The front half of a robot vacuum's top needs a visible cover, 500,000 a year. From the body's centre on the floor (x forward, y left, z up), the deck under it lies at z = 76 and has seven seats at z = 70.5 with 2.5 mm holes, at (36, ±88), (51.5, ±122.5), (110, ±100) and (149, 0); a hinged lid ends at x = 30.4, a turret of radius 43.2 at (31, 0) slides back 1.5, and the bumper's bevel, pushed in, rises from radius 161 at z = 76 to 170.6 at z = 80, and can float 0.2 higher. A 40 × 18 button lies across at x = 126 with its top at z = 79.8, and its 44 × 22 flange, whose top rests at z = 77.7, must be kept in with 0.3 of lift; the laser looks out above z = 81.2, and the lid's 4 mm hinge pins, at x = 41, z = 75.5, y = ±(97 to 131), must be kept down in open saddles, while their arms need a stop at z = 77.3 when the lid is open.

A large visible face with many details underneath suits moulded ABS. The cavity gets a fine grain on the face, since a polish would show the faint sinks over bosses and ribs. The top lies at z = 81, just under the laser's view, and is 2.4 thick. Beyond radius 132 it curves down to an edge at radius 162.5, whose underside at z = 77.2 passes about 0.57 over the pushed-in bumper's bevel, and 0.37 with the bumper up. An edge at radius 163.5 would pass only 0.16 over the bevel, which can float up 0.2, so it would rub. The lid's designer is asked for an edge at radius 162.5 too, or a step of 1 mm would show at the seam.

The straight edge at x = 31.6 leaves a 1.2 seam to the lid. Round the turret the opening has a radius of 45, enough for its slide, and a bevelled rim. The button's slot has 0.25 of play all round and a bevel that leads the finger in. Its rim reaches down to z = 78 and keeps the button's flange in.

Seven bosses of 5 mm reach down to the seats, with 1.75 pilots for 2.2 thread-forming screws from below, so no head shows. Ribs end 0.1 above the hinge pins and shut their saddles. Two more ribs on each side, 1.2 wide, end at z = 77.3, where the open lid's arms lie flat against them. A solid land there would make the wall 3.7 thick beside a skin of 2.4, and leave a sink mark on the face. These ribs start at the side of the boss at (36, ±88), since across it they would fill the top 1.3 of its pilot, and the hinge pins' ribs tie them together.

CAD program (FreeCAD, mm):

```python
"""Front cover."""

import FreeCAD as App
import Part
from FreeCAD import Vector
import math


def pair(x, y):
    return [(x, y), (x, -y)]


SKIN = 2.4
DRAFT = 0.6
PLAY = 0.25
SMALL_PILOT = 1.75
SMALL_BOSS = 5
TOP_Z = 81
DECK_TOP = 76
COVER_R, COVER_FLAT_R, COVER_EDGE_Z, COVER_EDGE = 162.5, 132, 77.2, 1.2  # clears the pushed-in bumper, even when it floats up
COVER_UNDER = TOP_Z - SKIN
SEAM_X = 31
SEAM = 1.2
TURRET = (SEAM_X, 0)
RING_R, RING_HOLE_R, RING_Z = 51.5, 45, 78.6
BUTTON_X = 126
BUTTON_L = 40
BUTTON_W = 18
BUTTON_Z = 79.8
BUTTON_BEVEL = 3
HINGE_X = 41
HINGE_Y = 114
HINGE_Z = 75.5
HINGE_W = 26
HINGE_PIN = 4
HINGE_HALF = HINGE_W / 2
HINGE_SPOKE = 3.6
STOP_RIB = 1.2  # half the skin, so that no sink shows
COVER_SCREWS = pair(36, 88) + pair(51.5, 122.5) + pair(110, 100) + [(149, 0)]
COVER_SEAT_Z = 70.5

UP = Vector(0, 0, 1)


def both(shape):
    """A shape on the left, and its mirror image on the right."""
    return [shape, shape.mirror(Vector(0, 0, 0), Vector(0, 1, 0))]


def turned(wire, centre=(0, 0)):
    """A section (r, z) revolved about an upright axis, with its seam towards -x."""
    face = Part.Face(wire)
    face.rotate(Vector(0, 0, 0), UP, 180)
    face.translate(Vector(*centre, 0))
    return face.revolve(Vector(*centre, 0), UP, 360)


def outline(*points):
    """A closed polygon of (r, z) points."""
    corners = [Vector(r, 0, z) for r, z in points]
    return Part.makePolygon(corners + corners[:1])


def edge_arc(flat, edge):
    """The drop from the flat to the edge, tangent to the flat."""
    run, drop = COVER_R - COVER_FLAT_R, flat - edge
    radius = (run ** 2 + drop ** 2) / (2 * drop)
    half = math.asin(run / radius) / 2
    middle = Vector(COVER_FLAT_R + radius * math.sin(half), 0, flat - radius * (1 - math.cos(half)))
    return Part.Arc(Vector(COVER_FLAT_R, 0, flat), middle, Vector(COVER_R, 0, edge)).toShape()


def top_disc():
    """Both covers as one: flat, dropping to the edge, and bevelled round the turret."""
    section = Part.Wire([
        Part.makeLine(Vector(0, 0, TOP_Z), Vector(COVER_FLAT_R, 0, TOP_Z)),
        edge_arc(TOP_Z, COVER_EDGE_Z + COVER_EDGE),
        Part.makeLine(Vector(COVER_R, 0, COVER_EDGE_Z + COVER_EDGE), Vector(COVER_R, 0, COVER_EDGE_Z)),
        edge_arc(COVER_UNDER, COVER_EDGE_Z),
        Part.makeLine(Vector(COVER_FLAT_R, 0, COVER_UNDER), Vector(0, 0, COVER_UNDER)),
        Part.makeLine(Vector(0, 0, COVER_UNDER), Vector(0, 0, TOP_Z)),
    ])
    disc = turned(section)
    disc = disc.fuse(turned(outline((0, COVER_EDGE_Z), (RING_HOLE_R + 3, COVER_EDGE_Z), (RING_R + 0.5, COVER_UNDER), (0, COVER_UNDER)), TURRET)).removeSplitter()
    return disc.cut(turned(outline((0, DECK_TOP), (RING_HOLE_R, DECK_TOP), (RING_HOLE_R, RING_Z), (RING_R, TOP_Z), (0, TOP_Z)), TURRET))


def button(grow, z0, z1):
    """The button's outline, grown all round, from z0 up to z1."""
    r, y = BUTTON_W / 2 + grow, (BUTTON_L - BUTTON_W) / 2
    x0, x1 = BUTTON_X - r, BUTTON_X + r
    wire = Part.Wire([
        Part.makeLine(Vector(x1, -y, z0), Vector(x1, y, z0)),
        Part.Arc(Vector(x1, y, z0), Vector(BUTTON_X, y + r, z0), Vector(x0, y, z0)).toShape(),
        Part.makeLine(Vector(x0, y, z0), Vector(x0, -y, z0)),
        Part.Arc(Vector(x0, -y, z0), Vector(BUTTON_X, -y - r, z0), Vector(x1, -y, z0)).toShape(),
    ])
    return Part.Face(wire).extrude(Vector(0, 0, z1 - z0))


def button_bevel():
    """The bevelled rim round the button, narrowing downwards."""
    z0 = BUTTON_Z - 0.4
    r1 = BUTTON_W / 2 + BUTTON_BEVEL + PLAY
    r0 = r1 - (BUTTON_BEVEL + 0.2)
    y = (BUTTON_L - BUTTON_W) / 2
    middle = Part.Face(Part.makePolygon([
        Vector(BUTTON_X - r0, -y, z0),
        Vector(BUTTON_X + r0, -y, z0),
        Vector(BUTTON_X + r1, -y, TOP_Z),
        Vector(BUTTON_X - r1, -y, TOP_Z),
        Vector(BUTTON_X - r0, -y, z0),
    ])).extrude(Vector(0, 2 * y, 0))
    end = Part.makeCone(r0, r1, TOP_Z - z0, Vector(BUTTON_X, y, z0), UP, 180)
    other_end = end.rotated(Vector(BUTTON_X, 0, 0), UP, 180)
    return middle.multiFuse([end, other_end]).removeSplitter()


def rib(x0, x1, y0, y1, z0):
    """An upright rib under the skin, reaching down to z0."""
    return Part.makeBox(x1 - x0, y1 - y0, COVER_UNDER + 0.3 - z0, Vector(x0, y0, z0))


p = top_disc()
p = p.common(Part.makeBox(200, 400, 40, Vector(SEAM_X + SEAM / 2, -200, 60))).removeSplitter()
p = p.fuse(button(BUTTON_BEVEL, COVER_UNDER - 0.6, COVER_UNDER + 0.2)).removeSplitter()
p = p.cut(button(PLAY, DECK_TOP, TOP_Z))
p = p.cut(button_bevel())

boss_h = COVER_UNDER + 0.3 - COVER_SEAT_Z
boss_r = SMALL_BOSS / 2 - boss_h * math.tan(math.radians(DRAFT))
p = p.multiFuse([Part.makeCone(boss_r, SMALL_BOSS / 2, boss_h, Vector(x, y, COVER_SEAT_Z)) for x, y in COVER_SCREWS]).removeSplitter()
for x, y in COVER_SCREWS:
    p = p.cut(Part.makeCylinder(SMALL_PILOT / 2, COVER_UNDER - COVER_SEAT_Z, Vector(x, y, COVER_SEAT_Z)))

ribs = []
for y in (HINGE_Y - HINGE_HALF - 1.5, HINGE_Y + HINGE_HALF + 1.5):  # keep the hinge pins in their saddles
    ribs += both(rib(HINGE_X - 9, HINGE_X + 20, y - 0.8, y + 0.8, HINGE_Z + HINGE_PIN / 2 + 0.1))
for x in (SEAM_X + SEAM / 2, HINGE_X - 4.5 - STOP_RIB):  # the hinges' spokes lie flat on these when the lid is open
    # starts beside the boss, clear of its pilot
    ribs += both(rib(x, x + STOP_RIB, COVER_SCREWS[0][1] + 2, HINGE_Y + HINGE_HALF + 12, HINGE_Z + HINGE_SPOKE / 2))
p = p.multiFuse(ribs).removeSplitter()

result = p
Part.show(result)
```
